- Job: the long leg of a toy walking robot's linkage, which carries a rubber foot.
- Datum: the hip axis, with x toward the tie pin and y to the side on which the foot lies.
- Hip (0, 0): a cross axle, 4.75 mm across with 1.88 mm arms, that must turn with the leg.
- Tie pin (24, 0): a smooth 4.75 mm snap pin on which the leg turns. Its lips spring to 5.5 mm and its collar is 5.9 mm across.
- Foot (54.4, 19.2): the same cross axle as at the hip, held firmly. The rubber foot sits in the next layer.
- Layers are 8 mm apart; another leg moves in the next one.
- Load: about 20 N at the foot if it jams while the motor stalls.
- All joints go together and apart by hand, indoors.
- The block system has holes at 8 mm pitch. Yearly need: 40,000.

With both arms in whole pitches, 40 mm and then 24 mm, a bend of 53.13° puts the foot's axle exactly at 54.4 and 19.2 mm. The leg is therefore a bent beam of nine holes, 7.8 mm thick and 7.4 mm wide, moulded in ABS.

Its two end holes are crosses, so hip axle and foot can't turn in it. They are 4.67 mm across, 0.08 mm tight on the axle. A 1.1 mm slit from each into the next pocket lets the hole spring, so that it grips without splitting and still comes apart by hand. The seven holes between are round, 4.9 mm with counterbores; the one 24 mm from the hip takes the tie pin.

A jammed foot pulls at 36 mm from the tie pin: 20 N x 36 mm = 720 N mm, on about 46 mm³ at that hole, is 16 MPa. ABS bears that. Pockets from both faces keep the walls even.

The model, in CadQuery:

```python
"""Outer leg."""

import math
import cadquery as cq

PITCH = 8
BEAM_T, BEAM_W = 7.8, 7.4
HOLE_D, SEAT_D, SEAT_H, HOLE_LEAD = 4.9, 6.2, 0.8, (0.02, 0.2)  # pin hole, its counterbores and its lead-in
RING_D, POCKET_W, POCKET_H = 7.3, 5.1, 3.0  # coring between the holes
CROSS_D, CROSS_ARM, CROSS_SLIT, CROSS_LAND, CROSS_GRIP = 4.67, 1.8, 1.1, 3.1, 2.8
DRAFT = 0.6
SEAT_DRAFT = 4
SLOPE = math.tan(math.radians(DRAFT))
KNEE = math.degrees(math.atan2(4, 3))  # the bend of the kit's beams


def step(point, angle, length):
    return point[0] + length * math.cos(math.radians(angle)), point[1] + length * math.sin(math.radians(angle))


def heading(a, b):
    return math.degrees(math.atan2(b[1] - a[1], b[0] - a[0]))


def between(a, b):
    return (a[0] + b[0]) / 2, (a[1] + b[1]) / 2


def holes_along(*runs):
    """Hole centres of a beam; each run is (direction, number of further holes)."""
    centres = [(0, 0)]
    for angle, count in runs:
        centres += [step(centres[-1], angle, PITCH * k) for k in range(1, count + 1)]
    return centres


def pin_hole(length=BEAM_T):
    """A pin hole along z, counterbored at both ends. Pins bear along it, so it has no draft."""
    top, beyond = length / 2, 1
    side = [
        (HOLE_D / 2, top - SEAT_H - HOLE_LEAD[1]),
        (HOLE_D / 2 + HOLE_LEAD[0], top - SEAT_H),
        (SEAT_D / 2, top - SEAT_H),
        (SEAT_D / 2 + (SEAT_H + beyond) * math.tan(math.radians(SEAT_DRAFT)), top + beyond),
        (0, top + beyond),
    ]
    lower = [(x, -z) for x, z in reversed(side)]
    return cq.Workplane("XZ").polyline(lower + side).close().revolve(360, (0, 0), (0, 1))


def cross_hole():
    """The upper half of a beam's cross hole with its slit along +x: straight where it grips, drafted toward the mouth."""
    grip, top = CROSS_GRIP / 2, CROSS_GRIP / 2 + BEAM_T / 2

    def side(width):
        return [(width / 2, -grip), (width / 2, grip), (width / 2 + (top - grip) * SLOPE, top)]

    def bar(plane, width):
        right = side(width)
        left = [(-x, z) for x, z in reversed(right)]
        return cq.Workplane(plane).polyline(right + left).close()

    bore = (
        cq.Workplane("XZ")
        .polyline([(0, -grip), *side(CROSS_D), (0, top)])
        .close()
        .revolve(360, (0, 0), (0, 1))
    )
    return (
        bar("YZ", CROSS_ARM).extrude(CROSS_D, both=True)
        .union(bar("XZ", CROSS_ARM).extrude(CROSS_D, both=True))
        .intersect(bore)
        .union(bar("YZ", CROSS_SLIT).extrude(PITCH / 2 + 0.1))
    )


centres = holes_along((0, 5), (KNEE, 3))
rounds = centres[1:-1]
corners = [centres[0], centres[5], centres[-1]]

# upper half of the beam
outline = cq.Sketch()
for a, b in zip(corners, corners[1:]):
    outline = outline.push([between(a, b)]).slot(math.dist(a, b), BEAM_W, heading(a, b))
part = cq.Workplane("XY").placeSketch(outline.reset().clean()).extrude(BEAM_T / 2, taper=DRAFT)

# coring pockets, which leave a ring around each pin hole and a land around each cross hole
rings = (
    cq.Workplane("XY", origin=(0, 0, BEAM_T / 2))
    .pushPoints(rounds)
    .circle(RING_D / 2)
    .extrude(-POCKET_H, taper=-DRAFT)
)
cored = [step(corners[0], 0, CROSS_LAND), corners[1], step(corners[2], KNEE, -CROSS_LAND)]
for a, b in zip(cored, cored[1:]):
    pockets = (
        cq.Workplane("XY", origin=(*between(a, b), BEAM_T / 2))
        .transformed(rotate=(0, 0, heading(a, b)))
        .rect(math.dist(a, b), POCKET_W)
        .extrude(-POCKET_H, taper=DRAFT)
        .cut(rings)
    )
    part = part.cut(pockets)

# cross hole, slit into the next pocket so that it springs
for end, inner in ((centres[0], centres[1]), (centres[-1], centres[-2])):
    part = part.cut(cross_hole().rotate((0, 0, 0), (0, 0, 1), heading(end, inner)).translate((*end, 0)))

part = part.mirror("XY", union=True)

for x, y in rounds:
    part = part.cut(pin_hole().translate((x, y, 0)))

result = part
```
